Installers connect the supply, up to 380 V, in a box on top of our motor. Please design its body: IP54, air up to 40 °C, 30,000 a year. Heights are from the shaft axis, the rest from the box's middle, x along the shaft.

- Pedestal below: 65 mm square, bare metal at height 68, M4 threads at ±27. Its 1 mm gasket, with a 58.5 mm square opening, needs 20% squeeze. Six leads rise inside.
- Lid: 88 mm square, four M4 screws at ±38.5. With gasket and screw heads it adds 10.6 mm. Nothing may pass height 130.
- Terminal board: 46 x 30 mm, 20.5 high over its studs, two M4 screws at x ±28.
- Cable gland: M20 x 1.5, 24 mm hexagon, standing out 26.5 mm.
- Earth: an M4 screw for the supply's earth core, joined to the pedestal through metal.

Earthing through the box calls for metal, and die-cast A380 gives posts, rim and cored gland port in one shot.

A 58 mm square sole stands 0.8 mm proud of the gasket's seat. It rests metal on metal on the pedestal, which earths the frame and squeezes the 1 mm gasket by 20%. The sole, the seats under the box screws and the top of the earth post are machined and left bare.

The rim is at height 103, so the lid's screws end at 113.6. A gland on top would reach about 140, so it goes in a side wall, square to the shaft. That wall is 6.2 mm thick at the port, enough for four threads.

Two 38 x 11 mm floor windows start 16.5 mm from the middle. The board's edge is at 15, so the leads rise beside it. The lid's screws sit in corner ears outside the room, so their threads cannot leak inward.

The part in FreeCAD (millimetres):

```python
"""Terminal box."""

import FreeCAD as App
import Part
from FreeCAD import Vector
import math

DRAFT = 1.5  # degrees, on the gland's pad; the outer walls have 1 and the room 1.7
CORE_DRAFT = 3  # degrees, on cored holes, floor windows, posts and the sole
STOCK = 0.5  # on faces that are machined
M4, M4_CLEAR, M4_DRILL, M4_CORED, TAP_RUNOUT = 4, 4.5, 3.3, 3, 1.2
PEDESTAL = 65
PEDESTAL_TOP = 68
BOX_SCREW_AT = 27
GASKET_GAP = 0.8
BOX, BOX_TOP, BOX_RIM_T, BOX_WALL = 88, 103, 7, 3
BOX_NARROW, BOX_SIDE, BOX_KNEE = 82, 60, 74  # the body under the rim
BOX_BOTTOM = PEDESTAL_TOP + GASKET_GAP
BOX_FLOOR = BOX_BOTTOM + BOX_WALL
SOLE = 58  # inside the gasket the box stands on the housing, bare metal on metal: this earths the frame and sets the squeeze
SPOT_D, SCREW_SEAT = 10, BOX_FLOOR - 0.3  # bare spot faces under the box screws and the earth lug
LID_SCREW_AT = 38.5
GLAND_Z = 87
GLAND_D = 20
GLAND_SEAT_D = 28.5
GLAND_SEAT = BOX / 2 - 0.8
GLAND_WALL, GLAND_PAD = 6.2, 26  # a pad inside gives the gland four full threads
GLAND_THREAD = 8
FLOOR_WINDOW = (38, 11, 22)  # long, wide, off the middle
POST_TOP, POST_D, POST_TAP_DEEP = 80, 8, 7.5
EARTH_TOP, EARTH_D, EARTH_TAP_DEEP, EARTH_AT = 84, 9.2, 9.5, (30, -13)
BOARD_SCREW_AT = 28
UP, DOWN = Vector(0, 0, 1), Vector(0, 0, -1)


def slope(length, angle):
    return length * math.tan(math.radians(angle))


def outline(corners, r, inset, z):
    """A wire through counterclockwise corners, rounded by r and then moved inwards by inset."""
    points = [Vector(x, y, z) for x, y in corners]
    arcs = []
    for a, b, c in zip(points[-1:] + points[:-1], points, points[1:] + points[:1]):
        n = (b - a).normalize().cross(UP)
        m = (c - b).normalize().cross(UP)
        centre = b - (n + m) * (r / (1 + n.dot(m)))
        arcs.append([centre + k * (r - inset) for k in (n, (n + m).normalize(), m)])
    edges = []
    for arc, following in zip(arcs, arcs[1:] + arcs[:1]):
        edges.append(Part.Arc(*arc).toShape())
        edges.append(Part.LineSegment(arc[2], following[0]).toShape())
    return Part.Wire(edges)


def pad(corners, r, z, low, high, lean=DRAFT):
    """A drafted block from low to high. It has the given size on the plane z and narrows upwards, or downwards if lean < 0."""
    wires = [outline(corners, r, slope(level - z, lean), level) for level in (low, high)]
    return Part.makeLoft(wires, True, True)


def pin(d, deep, at, along=UP, lean=CORE_DRAFT):
    """A tapered core pin or boss."""
    return Part.makeCone(d / 2, d / 2 - slope(deep, lean), deep, at, along)


def tapped(deep, at):
    """A blind M4 hole down from a point, with its tap drill."""
    thread = Part.makeCylinder(M4 / 2, deep, at, DOWN)
    drill = Part.makeCylinder(M4_DRILL / 2, deep + TAP_RUNOUT, at, DOWN)
    tip = Part.makeCone(M4_DRILL / 2, 0, 1, at + DOWN * (deep + TAP_RUNOUT), DOWN)
    return thread.multiFuse([drill, tip]).removeSplitter()


def rectangle(long, wide):
    return [(-long / 2, -wide / 2), (long / 2, -wide / 2), (long / 2, wide / 2), (-long / 2, wide / 2)]


def octagon(long, wide, side_x, side_y):
    """Corners of a rectangle that is clipped down to straight sides of side_x and side_y."""
    half = [(long / 2, -side_y / 2), (long / 2, side_y / 2), (side_x / 2, wide / 2), (-side_x / 2, wide / 2)]
    return half + [(-x, -y) for x, y in half]


def square(half):
    return [(x, y) for x in (-half, half) for y in (-half, half)]


BOX_ROOM = octagon(BOX_NARROW - 2 * BOX_WALL, BOX - 2 * BOX_WALL - 2, BOX_SIDE - 3, BOX_SIDE - 2)
POSTS = [(-BOARD_SCREW_AT, 0), (BOARD_SCREW_AT, 0)]


def hopper(z, grow):
    """The box's sloping underside, as a funnel that stands on the plane z."""
    wires = []
    for share in (0, 7):  # the upper end is above the box
        level = z + share * (BOX_KNEE - BOX_BOTTOM)
        corners = rectangle(PEDESTAL + grow + share * (BOX_NARROW - PEDESTAL), PEDESTAL + grow + share * (BOX - PEDESTAL))
        wires.append(Part.makePolygon([Vector(x, y, level) for x, y in corners + corners[:1]]))
    return Part.makeLoft(wires, True, True)


def port_core():
    """The slide that cores the gland's port, but for a skin."""
    return pin(GLAND_D + 1, 30 + GLAND_WALL - 1.2, Vector(0, -GLAND_SEAT - 30, GLAND_Z), Vector(0, 1, 0))


def box_casting():
    bottom, rim_bottom = PEDESTAL_TOP - STOCK, BOX_TOP - BOX_RIM_T
    body = pad(octagon(BOX_NARROW, BOX, BOX_SIDE, BOX_SIDE), 2, BOX_TOP, BOX_BOTTOM, rim_bottom, -1)
    body = body.common(hopper(BOX_BOTTOM, 0))
    sole = pad(rectangle(SOLE, SOLE), 2, bottom, bottom, BOX_BOTTOM, -CORE_DRAFT)
    rim = pad(rectangle(BOX, BOX), 1.5, BOX_TOP, rim_bottom, BOX_TOP, -1)  # rim with four ears
    casting = body.multiFuse([sole, rim]).removeSplitter()

    room = pad(BOX_ROOM, 3, BOX_TOP, BOX_FLOOR, BOX_TOP, -1.7)
    room = room.common(hopper(BOX_FLOOR, -1))
    pad_top = GLAND_Z + GLAND_PAD / 2
    gland_pad = pad(rectangle(GLAND_PAD, 2 * GLAND_WALL), 2, pad_top, pad_top - (BOX_TOP - BOX_FLOOR), pad_top)
    room = room.cut(gland_pad.translated(Vector(0, -GLAND_SEAT, 0)))
    casting = casting.cut(room)

    bosses, cores = [], []
    for places, d, high in ((POSTS, POST_D, POST_TOP), ([EARTH_AT], EARTH_D, EARTH_TOP + STOCK)):
        tall = high - BOX_FLOOR + 0.5
        for x, y in places:
            bosses.append(pin(d + 2 * slope(tall, CORE_DRAFT), tall, Vector(x, y, BOX_FLOOR - 0.5)))
            cores.append(pin(M4_CORED, 7, Vector(x, y, high), DOWN))
    casting = casting.multiFuse(bosses).removeSplitter()

    long, wide, off = FLOOR_WINDOW
    window = pad(rectangle(long, wide), 3, bottom, bottom, BOX_FLOOR, CORE_DRAFT)
    cores += [window.translated(Vector(0, y, 0)) for y in (-off / 2, off / 2)] if False else [window.translated(Vector(0, y, 0)) for y in (-off, off)]
    cores += [pin(M4_CLEAR + 0.4, BOX_FLOOR - bottom, Vector(x, y, bottom)) for x, y in square(BOX_SCREW_AT)]
    cores.append(port_core())
    return casting.cut(cores)


box = box_casting()
box = box.cut(Part.makeBox(BOX, BOX, 1, Vector(-BOX / 2, -BOX / 2, PEDESTAL_TOP - 1)))  # the sole is faced

spots = [Vector(x, y, SCREW_SEAT) for x, y in square(BOX_SCREW_AT)] + [Vector(*EARTH_AT, EARTH_TOP)]
box = box.cut([Part.makeCylinder(SPOT_D / 2, 2, at) for at in spots])
box = box.cut(tapped(EARTH_TAP_DEEP, Vector(*EARTH_AT, EARTH_TOP)))

gland = Vector(0, -GLAND_SEAT, GLAND_Z)
box = box.cut(Part.makeCylinder(GLAND_SEAT_D / 2, 2, gland, Vector(0, -1, 0)))
box = box.cut(Part.makeCylinder(GLAND_D / 2, GLAND_THREAD, gland, Vector(0, 1, 0)))

box = box.cut([Part.makeCylinder(M4 / 2, BOX_RIM_T, Vector(x, y, BOX_TOP), DOWN) for x, y in square(LID_SCREW_AT)])
box = box.cut([tapped(POST_TAP_DEEP, Vector(x, y, POST_TOP)) for x, y in POSTS])

result = box.removeSplitter()
Part.show(result)
```
